In a two-handed pipe-ring crimper, two jaws rock on parallel 10 mm pins, 36 mm apart. This part ties the pins together on one face of the jaws, and a second one does so on the other face. The worst crimp pulls each pin outward with 33 kN, shared equally by the two ties, and the tool must last 10,000 crimps. Taking the line between the pins as datum, a ring of 25.4 mm outside diameter is centred 31.5 mm above its middle and must stay clear. The pins have a 0.5 mm root radius under their heads, which bear on the outer face. Our press tools need 1.2 thicknesses of metal beside any pierced hole. We need 40,000 a year, for use on damp building sites.

Each tie carries 16.5 kN, and the place to watch is the metal beside the holes. I use 42CrMo4 plate, 6 mm thick, with ends of 10 mm radius round the pins. The weakest section there is about 63 mm², so the mean stress is 260 MPa. The hole's edge sees several times that, so I harden to 46 HRC and hone the bores. Fatigue at that edge has to be proved on samples.

The web round each hole is 5 mm at its narrowest. Piercing would need 7.2 mm, so the outline is blanked and the holes are drilled. The outer edge is rounded to 1.5 mm in the same set-up.

A 0.6 mm countersink on the outer face clears the root radius, so the pin's head sits flat. The upper edge rises to 14.5 mm at mid-length, which leaves 4.3 mm below the ring.

The model, in CadQuery:

```python
"""Strap."""

import cadquery as cq

PIN_X = 18
PIN_D = 10
STRAP_R, STRAP_TOP, STRAP_WAIST, STRAP_EDGE = 10, 14.5, -8, 1.5
STRAP_T = 6
STRAP_SINK = 0.6


def strap_outline():
    top_r = (PIN_X**2 + STRAP_TOP**2 - STRAP_R**2) / (2 * (STRAP_TOP - STRAP_R))
    waist_r = (PIN_X**2 + STRAP_WAIST**2 - STRAP_R**2) / (2 * (STRAP_R + STRAP_WAIST))
    pin = cq.Vector(PIN_X, 0)
    upper = pin + (pin - cq.Vector(0, STRAP_TOP - top_r)).normalized() * STRAP_R
    lower = pin + (cq.Vector(0, STRAP_WAIST - waist_r) - pin).normalized() * STRAP_R
    return (
        cq.Workplane("XY")
        .moveTo(lower.x, lower.y)
        .threePointArc((PIN_X + STRAP_R, 0), (upper.x, upper.y))
        .threePointArc((0, STRAP_TOP), (-upper.x, upper.y))
        .threePointArc((-PIN_X - STRAP_R, 0), (-lower.x, lower.y))
        .threePointArc((0, STRAP_WAIST), (lower.x, lower.y))
        .close()
    )


result = (
    strap_outline()
    .extrude(STRAP_T)
    .faces(">Z")
    .edges()
    .fillet(STRAP_EDGE)
    .faces(">Z")
    .workplane(origin=(0, 0, STRAP_T))
    .pushPoints([(-PIN_X, 0), (PIN_X, 0)])
    .cskHole(PIN_D, PIN_D + 2 * STRAP_SINK, 90)
)
```
